This body holds a worm and its wheel in oil and bolts the reducer to a machine. 30,000 a year.

Datum: middle of the base, x along the worm, y along the output, z up. Output axis z 40, worm axis z 70.

Each output side: 47x8 bearing from y 13.5, 0.5 shim, 47x1.75 circlip, 7 wide seal; 55 spigot to y 31.5; four M6 on a 65 circle at y 29. Wheel: 46.6 across.

Worm: 37x9 bearing outward from x -26, flange seat at x -41, four M4 on a 45 circle. Tail: 32x10 bearing from x 21.5, 32x1.2 circlip, 7 wide cap. Both bearings push only outward; both circles start on top.

M6 feet: 54x44 at z 0 and 97, 71x44 at x 40, mid-height. M10x1 oil plug on top.

Loads: 750 N at y 31.5, 820 N worm thrust, 51 W of heat in 40 °C air.

The wheel is 0.4 smaller than its bearing bore, so it can enter there and the body needs no cover. That leaves one casting with straight bores.

At this volume it is die-cast in A380, with four slides for top, base and ends. Outer pockets have 1.5° of draft, the main bores 1°, and flat machined faces 0.5 of stock. Paint goes on before machining, which leaves pads and seats bare and flat. Fins 1.5 thick at the crest add surface for the 51 W.

The worm bearings push outward, onto the circlip and the flange. The housing's own shoulders therefore stand 0.5 clear behind them. The tail shoulder still has a job: it holds the bearing back when the worm is pressed out toward the motor.

Between the two seats, a short 27 land is bored in line with the input seat, so the tail end can be set true to it. At the output circlip's groove the ring round the bearing is still about 3.4 thick.

The model, in build123d:

```python
"""Housing."""

from functools import cache
from math import cos, radians, tan
from build123d import *

CENTRES = 30
OUT_BEARING, IN_BEARING, TAIL_BEARING = (25, 47, 8), (20, 37, 9), (12, 32, 10)  # 16005, 61904 and 6201
OUT_SHIM = (41, 46.8, 0.5)  # one of 0.1 to 1 on each side, picked to centre the wheel with 0.05 of end play at most
LEAD_IN, LEAD_IN_ANGLE = 1.2, 30  # the mouth of each bore that takes a seal, cap or O-ring
OUT_CLIP = (49.5, 41, 1.75)
TAIL_CLIP = (33.7, 27.5, 1.2)
CLIP_PLAY = 0.1
LENGTH, WIDTH, HEIGHT, OUT_Z = 80, 56, 97, 40
WORM_Z = OUT_Z + CENTRES
DRAFT, CORE_DRAFT, STOCK, CHAMFER, BLEND, EDGE = 1.5, 1, 0.5, 0.5, 1.2, 0.8
PAD, PAD_RISE, PAD_THICK, PAD_CORNER = 18.5, 1.5, 5, 2.3
SLOT, SLOT_INSET, SLOT_Y = 6.5, 13, 22  # feet 54 x 44, ends 71 x 44
RAIL_X, RAIL_Y, RAIL_Z = LENGTH / 2 - PAD_RISE, 27.5, HEIGHT - PAD_RISE
PAD_Y, SEAT_Y = 16.5, 15.5  # inner edge of the pads, and of the bolts' seats behind them, which take an ISO 7089 M6 washer
FLOOR_Y, WEB_Y = 13.5, 11.5  # side pocket's bevelled floor, and the web over the worm
CORED_Y = 11.5  # the back of the floor
SPIGOT_D, SPIGOT_Y, LUG_Y = 55, 31.5, 29
LUG_CIRCLE, LUG_REACH, LUG_TIP, LUG_ROOT = 65, 36.8, 9.8, 15
LUG_THREAD, LUG_PITCH, LUG_SINK = 6, 1, 7
LUG_THREAD_DEPTH, LUG_DRILL_DEPTH = 9.5, 11
BARREL_D, IN_BARREL_D, IN_BARREL_X, TAIL_BARREL_D, TAIL_BARREL_X = 33, 43, -21.5, 38, 17
BOSS, BOSS_REACH, BOSS_X = 8, 26, 25.5  # width, crest from the worm's axis, inner end
FIN, FIN_PITCH, RIB_X, RECESS, END_WALL, TOP_POCKET_Y = 1.5, 6.6, 29, 1.7, 1.8, 14
TOP_FINS = [(0.5 * FIN_PITCH, 10, 12), (1.5 * FIN_PITCH, 4, 2.5)]  # y, inner end, height
SIDE_FIN_Y = 23.5
SIDE_FINS = [(82, -12.5, 12.5, 10), (74, -27, -11, 15), (74, 11, 37, 15), (66, -27, -19, 15), (66, 19, 37, 15),
             (24.5, -37, -28, 13), (24.5, 28, 37, 13)]  # z, from x, to x, y of the root
END_POCKET_X, END_POCKET_Z = 24, (4, 58)  # finned pockets in both ends and the base
FLANGE_X, IN_X, TAIL_X = -41, -26, 21.5  # the flange's seat, and the inner faces of the worm's bearings
IN_SEAT_X, TAIL_SEAT_X = IN_X + 0.5, TAIL_X - 0.5  # the shoulders stand clear; the tail's strips its bearing off the worm
TUNNEL_D, DATUM_D, DATUM_X = 27.8, 27, 17  # the tunnel as cast, and a land that is bored in line with the input seat
TAIL_CLIP_X = TAIL_X + TAIL_BEARING[2]
PLUG_THREAD = 10
PLUG_HEAD = 14
PLUG_Z = 91.5
PLUG_SEAT_D = 16
SCREW = 4
SCREW_CIRCLE = 45
SCREW_PITCH, SCREW_THREAD_DEPTH, SCREW_DRILL_DEPTH, SCREW_SINK = 0.7, 10, 12, 4.4
SHOULDER_Y = 13.5
CLIP_Y = SHOULDER_Y + OUT_BEARING[2] + OUT_SHIM[2]
WORM_AXIS = Location((0, 0, WORM_Z), (0, 90, 0))
SIDES = [Location((0, 0, OUT_Z), (90, 0, 0)), Location((0, 0, OUT_Z), (-90, 0, 0))]


def turned(outline, radius=0, rounded=()):
    """A solid of revolution about z from (diameter, z) corners; those numbered in rounded get the radius."""
    corners = [(d / 2, z) for d, z in outline]
    with BuildPart() as body:
        with BuildSketch(Plane.XZ) as section:
            Polygon(*corners, align=None)
            if rounded:
                fillet([section.vertices().sort_by_distance(corners[k])[0] for k in rounded], radius)
        revolve(axis=Axis.Z)
    return body.part


def drafted(d, start, end, draft=CORE_DRAFT):
    """Outline of a round of diameter d at start, which narrows toward end."""
    return [(d, start), (d - 2 * abs(end - start) * tan(radians(draft)), end)]


def cone(d, start, end, draft=CORE_DRAFT):
    return turned([(0, start), *drafted(d, start, end, draft), (0, end)])


def mouth(d, z, way):
    """Outline of a bore's lead-in, from its face at z inward along way."""
    return [(d + 2 * LEAD_IN * tan(radians(LEAD_IN_ANGLE)), z), (d, z + way * LEAD_IN)]


def pocket(length, width, depth, corner=1.2, edge=0.6):
    """Die steel that forms a pocket, from its mouth at z = 0 down."""
    with BuildPart() as steel:
        with BuildSketch(Plane.XY.rotated((180, 0, 0))):
            RectangleRounded(length, width, corner)
        extrude(amount=depth, taper=DRAFT)
        fillet(steel.edges().group_by(Axis.Z)[0], edge)
    return steel.part


def rib(length, width, height, end=1.5, edge=0.5):
    """A drafted fin or boss with rounded ends and edges, from its crest at z = 0 down."""
    spread = 2 * height * tan(radians(DRAFT))
    with BuildPart() as body:
        with BuildSketch(Plane.XY.offset(-height)):
            Rectangle(length + spread, width + spread)
        extrude(amount=height, taper=DRAFT)
        fillet(body.edges().group_by(Axis.Z)[-1].filter_by(Axis.Y), end)
        fillet([e for e in body.edges() if e.center().Z > 0.01 - height and abs(e.center().Y) > width / 4], edge)
    return body.part


def front(x, y, z):
    """A place on the front side, with z pointing out of it."""
    return Location((x, -y, z), (90, 0, 0))


@cache
def side_pocket():
    """The large pocket of the front side; over the worm it reaches in to the web."""
    top = HEIGHT - PAD_THICK - 0.6
    with BuildPart() as steel:
        with BuildSketch(Plane.XZ.shift_origin((0, 0, HEIGHT / 2)).offset(WIDTH / 2)):
            RectangleRounded(LENGTH - 2 * PAD_THICK, HEIGHT - 2 * PAD_THICK, 1.6)
        extrude(amount=SEAT_Y - WIDTH / 2, taper=DRAFT)
        seats, bevel = steel.faces().sort_by(Axis.Y)[-1], SEAT_Y - FLOOR_Y
        with BuildSketch(Plane.XZ.shift_origin((0, 0, HEIGHT / 2)).offset(FLOOR_Y)) as floor:
            RectangleRounded(seats.bounding_box().size.X - 2 * bevel, seats.bounding_box().size.Z - 2 * bevel, 1)
        loft([seats, floor.sketch], ruled=True)
        with Locations(front((IN_BARREL_X + TAIL_BARREL_X) / 2, FLOOR_Y + 2, (WORM_Z - 2 + top) / 2)):
            add(pocket(TAIL_BARREL_X - IN_BARREL_X + 5, top - WORM_Z + 2, FLOOR_Y + 2 - WEB_Y, 1.6, 1.2))
    return steel.part


def lugged_ring():
    """The output ring and its four lugs, blended into the pocket's floor and the worm's barrel."""
    depth = LUG_Y + STOCK - WEB_Y
    spread = depth * tan(radians(DRAFT))
    with BuildPart(mode=Mode.PRIVATE) as ring:
        with BuildSketch(Plane.XZ.shift_origin((0, 0, OUT_Z)).offset(WEB_Y)) as outline:
            Circle(SPIGOT_D / 2 + STOCK + spread)
            with PolarLocations(0, 4):
                root, tip = (SPIGOT_D / 2 - 1, LUG_ROOT / 2 + spread), (LUG_REACH + spread, LUG_TIP / 2 + spread)
                Polygon((root[0], -root[1]), (tip[0], -tip[1]), tip, root, align=None)
            corners = outline.vertices().sort_by_distance((0, 0, 0))
            fillet(corners[-8:], 2.2)
            fillet(corners[:8], 1)
        extrude(amount=depth, taper=DRAFT)
    with BuildPart() as side:
        with BuildSketch(Plane.YZ.shift_origin((0, 0, WORM_Z))) as section:
            Circle(BARREL_D / 2)
            Rectangle(2 * FLOOR_Y, WORM_Z - PAD_RISE - 0.05, align=(Align.CENTER, Align.MAX))
            fillet([v for v in section.vertices() if -BARREL_D / 2 < v.Y < -1], 6)
        extrude(amount=RAIL_X - 0.05, both=True)
        chamfer(side.edges().filter_by(Axis.Y), 2)
        add(ring.part)
        fillet(side.edges(Select.NEW), BLEND)
    return side.part


def bearing_swell(d, inner):
    """The side wall where it swells round a worm bearing, from the end wall to its rounded inner end."""
    way = 1 if inner > 0 else -1
    with BuildPart() as swell:
        with BuildSketch(Plane.YZ.shift_origin((0, 0, WORM_Z))) as section:
            Circle(d / 2)
            Rectangle(2 * SEAT_Y, HEIGHT - PAD_THICK - WORM_Z, align=(Align.CENTER, Align.MIN))
            Rectangle(2 * FLOOR_Y, HEIGHT - PAD_THICK - WORM_Z, align=(Align.CENTER, Align.MAX))
            fillet([v for v in section.vertices() if abs(v.Y) < d / 2 and abs(v.X) < d / 2 - 1], 6)
        extrude(amount=way * (RAIL_X - 1))
        end = Plane((inner, -BARREL_D / 2, WORM_Z), z_dir=(way, tan(radians(2 * DRAFT)), 0))
        split(bisect_by=end)
        rim = swell.faces().filter_by(end)[0].edges()
        fillet([e for e in rim if e.center().Y < -WEB_Y], 1.5)
    return swell.part


def outer_pockets():
    """The pockets that the four slides form in the front half."""
    # Top: a recess between the pads, the finned field, and a pocket at each end
    field, wall_y, top = 2 * RIB_X - FIN, 2.5 * FIN_PITCH, Pos(Z=RAIL_Z)
    steel = [top * Pos(Y=(FIN / 2 - RAIL_Y - wall_y) / 2) * pocket(2 * (LENGTH / 2 - PAD - PAD_RISE) - 1, RAIL_Y - wall_y - 2 * FIN, RECESS),
             top * pocket(field, 2 * wall_y - FIN, RECESS), top * pocket(field - 0.4, 3 * FIN_PITCH - FIN - 0.4, 14)]
    inner, outer = RIB_X + FIN / 2, RAIL_X - END_WALL
    steel += [top * Pos(way * (inner + outer) / 2) * pocket(outer - inner, 2 * TOP_POCKET_Y, 14) for way in (-1, 1)]
    # Ends and base, with fins between the pockets
    pitch, (low, high) = (2 * CORED_Y + FIN) / 3, END_POCKET_Z
    for y in (0, -pitch):
        steel += [Location((way * RAIL_X, y, (low + high) / 2), (0, way * 90, 0)) * pocket(high - low, pitch - FIN, RAIL_X - END_POCKET_X, 1.6, 1)
                  for way in (-1, 1)]
        steel += [Location((0, y, PAD_RISE), (180, 0, 0)) * pocket(2 * END_POCKET_X - 4, pitch - FIN, 20, 1.6, 1)]
    return steel


def bolt_slots():
    """Open slots in the pads of top, base and tail end, and in the foot of the input end."""
    with BuildPart() as slot:
        with BuildSketch():
            Circle(SLOT / 2)
            Trapezoid(SLOT + 2 * SLOT * tan(radians(DRAFT)), SLOT, 90 - DRAFT, align=(Align.CENTER, Align.MAX))
        extrude(amount=-PAD_THICK - 2 * STOCK)
    faces = [(0, HEIGHT, LENGTH, (-1, 1)), (180, HEIGHT, LENGTH, (-1, 1)), (90, LENGTH, HEIGHT, (-1, 1)), (270, LENGTH, HEIGHT, (-1,))]
    return [Location((0, -SLOT_Y, HEIGHT / 2), (0, turn, 0)) * Pos(way * (across / 2 - SLOT_INSET), 0, over / 2 + STOCK) * slot.part
            for turn, over, across, ways in faces for way in ways]


def barrels():
    """The drum round the wheel, the barrels round the worm, and the bosses on them."""
    start, end = FLANGE_X - STOCK, LENGTH / 2 + STOCK
    bodies = [SIDES[0] * cone(SPIGOT_D + 1.5, 0, FLOOR_Y), SIDES[0] * cone(SPIGOT_D + 0.8, LUG_Y, SPIGOT_Y + STOCK),
              WORM_AXIS * cone(BARREL_D, -RIB_X, RIB_X, 0), cone(PLUG_HEAD + 0.5, WORM_Z + 12, PLUG_Z + STOCK, DRAFT)]
    for d, inner, outer, way in ((IN_BARREL_D, IN_BARREL_X, start, -1), (TAIL_BARREL_D, TAIL_BARREL_X, end, 1)):
        bodies += [WORM_AXIS * turned([(0, inner + way), (d - 12, inner + way), *drafted(d - 0.2, inner + 2 * way, outer), (0, outer)])]
    # Four bosses for the flange screws
    boss = Pos((start - BOSS_X) / 2, 0, BOSS_REACH) * rib(-BOSS_X - start, BOSS, 6.5, 1.6, 1.5)
    bodies += [Location((0, 0, WORM_Z), (turn, 0, 0)) * boss for turn in (0, 90)]
    bodies += [WORM_AXIS * Pos(SCREW_CIRCLE / 2) * cone(BOSS + 1.2, -BOSS_X, start)]
    # Three bosses round the tail bore
    boss = Pos(end) * rib(2 * (end - BOSS_X), BOSS, 10, 3.8, 3.6).split(Plane.YZ, Keep.BOTTOM)
    radius = BOSS_REACH - BOSS / 2
    return bodies + [Pos(Z=WORM_Z + BOSS_REACH) * boss, front(0, radius * cos(radians(30)) + BOSS / 2, WORM_Z - radius / 2) * boss]


def fins():
    top = [Pos(way * (RIB_X + end) / 2, -y, RAIL_Z) * rib(RIB_X - end, FIN, height) for y, end, height in TOP_FINS for way in (-1, 1)]
    return top + [front((a + b) / 2, SIDE_FIN_Y, z) * rib(b - a, FIN, SIDE_FIN_Y - root) for z, a, b, root in SIDE_FINS]


def side_cores():
    """The cores of the front half: the wheel's bore, and a lead for each lug's thread."""
    lead = cone(4.4, LUG_Y + STOCK, LUG_Y - LUG_THREAD_DEPTH, 2)
    return [SIDES[0] * cone(OUT_BEARING[1] - 0.8, SPIGOT_Y + STOCK, 0), *[SIDES[0] * place * lead for place in PolarLocations(LUG_CIRCLE / 2, 4)]]


def worm_cores():
    """The cores of the worm's bore, from the input end and from the tail."""
    start, end, seat, tail_seat = FLANGE_X - STOCK, LENGTH / 2 + STOCK, IN_SEAT_X - STOCK, TAIL_SEAT_X + STOCK
    inlet = turned([(0, start), *drafted(IN_BEARING[1] - 0.6, start, seat), *drafted(TUNNEL_D, DATUM_X, seat, -CORE_DRAFT)[::-1],
                    *drafted(DATUM_D - 0.6, DATUM_X, tail_seat), (0, tail_seat)])
    tail = cone(TAIL_BEARING[1] - 0.6, end, tail_seat)
    return [WORM_AXIS * inlet, WORM_AXIS * tail]


def filler_core():
    return cone(8, PLUG_Z + STOCK, WORM_Z + 12, 2)


@cache
def casting_half():
    """The front half of the die casting, with stock on every face that is machined."""
    with BuildPart() as half:
        with Locations((0, 0, HEIGHT / 2)):
            Box(2 * RAIL_X, RAIL_Y, HEIGHT - 2 * PAD_RISE, align=(Align.CENTER, Align.MAX, Align.CENTER))
        fillet(half.edges().filter_by(Axis.Y), 0.6)
        with BuildSketch(Plane.XZ.shift_origin((0, 0, HEIGHT / 2)).offset(PAD_Y)):  # corner pads
            ramp, x, z = PAD + PAD_RISE, LENGTH / 2, HEIGHT / 2
            corner = [(PAD_CORNER + STOCK, -STOCK), (PAD - STOCK, -STOCK), (ramp, PAD_RISE), (ramp, ramp)]
            Polygon(*[(x - u, z - v) for u, v in corner + [p[::-1] for p in corner[2::-1]]], align=None)
            mirror(about=Plane.YZ)
            mirror(about=Plane.XZ)
            with Locations((-x, z)):  # the pad behind the flange stays as cast
                Rectangle(PAD, HEIGHT, align=(Align.MAX, Align.CENTER), mode=Mode.SUBTRACT)
        extrude(amount=WIDTH / 2 - PAD_Y)
        add(side_pocket(), mode=Mode.SUBTRACT)
        fillet([e for e in half.edges(Select.NEW) if e.bounding_box().max.Y < 0.01 - RAIL_Y and e.bounding_box().size.Y < 0.01], EDGE)
        add([lugged_ring(), bearing_swell(IN_BARREL_D, IN_BARREL_X), bearing_swell(TAIL_BARREL_D, TAIL_BARREL_X)])
        add(outer_pockets() + bolt_slots(), mode=Mode.SUBTRACT)
        add(barrels())
        add(fins())
        add([*side_cores(), *worm_cores(), filler_core()], mode=Mode.SUBTRACT)
        split(bisect_by=Plane.XZ)
    return half.part


def drill_point(d):
    """Height of the point of a 140 degree drill."""
    return d / 2 * tan(radians(20))


def tapped(d, pitch, thread_depth, drill_depth, sink):
    """A blind tapped hole from z = 0 down, with its countersink."""
    core = d - pitch
    return turned([(0, 0), (sink, 0), (d, (d - sink) / 2), (d, -thread_depth), (core, -thread_depth),
                   (core, -drill_depth), (0, -drill_depth - drill_point(core))])


def clip_groove(d, clip, z):
    """Outline of the groove in a bore d for a circlip that stands on z and bears on the wall above."""
    root, _, thick = clip
    return [(d, z - CLIP_PLAY), (root, z - CLIP_PLAY), (root, z + thick), (d, z + thick)]


x, wheel_bore, in_bore, tail_bore = LENGTH / 2, OUT_BEARING[1], IN_BEARING[1], TAIL_BEARING[1]
lug_face = turned([(SPIGOT_D, LUG_Y), (LENGTH, LUG_Y), (LENGTH, SPIGOT_Y), (SPIGOT_D - 2 * CHAMFER, SPIGOT_Y), (SPIGOT_D, SPIGOT_Y - CHAMFER)])
wheel_seat = turned([(0, 0), (wheel_bore, 0), *clip_groove(wheel_bore, OUT_CLIP, CLIP_Y), *mouth(wheel_bore, SPIGOT_Y, -1)[::-1], (0, SPIGOT_Y)])
worm_seats = turned([(0, FLANGE_X), *mouth(in_bore, FLANGE_X, 1), (in_bore, IN_SEAT_X), (DATUM_D, IN_SEAT_X), (DATUM_D, TAIL_SEAT_X),
                     (tail_bore, TAIL_SEAT_X), *clip_groove(tail_bore, TAIL_CLIP, TAIL_CLIP_X), *mouth(tail_bore, x, -1)[::-1], (0, x)])
oil_port = turned([(0, WORM_Z + 10), (PLUG_THREAD, WORM_Z + 10), (PLUG_THREAD, PLUG_Z), (PLUG_SEAT_D, PLUG_Z), (PLUG_SEAT_D, HEIGHT), (0, HEIGHT)])
lug_thread = Pos(Z=LUG_Y) * tapped(LUG_THREAD, LUG_PITCH, LUG_THREAD_DEPTH, LUG_DRILL_DEPTH, LUG_SINK)
screw_thread = Location((0, 0, FLANGE_X), (180, 0, 0)) * tapped(SCREW, SCREW_PITCH, SCREW_THREAD_DEPTH, SCREW_DRILL_DEPTH, SCREW_SINK)
with BuildPart() as housing:
    add(casting_half())
    with BuildSketch(Plane.XZ):  # pads, flange seat and ring faces
        step = OUT_Z - 10
        Polygon((-x, 0), (x, 0), (x, HEIGHT), (FLANGE_X, HEIGHT), (FLANGE_X, step), (-x, step), align=None)
    extrude(amount=SPIGOT_Y, mode=Mode.INTERSECT)
    add([SIDES[0] * lug_face, SIDES[0] * wheel_seat, WORM_AXIS * worm_seats, oil_port,
         *[SIDES[0] * place * lug_thread for place in PolarLocations(LUG_CIRCLE / 2, 4)],
         *[WORM_AXIS * place * screw_thread for place in PolarLocations(SCREW_CIRCLE / 2, 4)]], mode=Mode.SUBTRACT)
    mirror(about=Plane.XZ)

result = housing.part
```
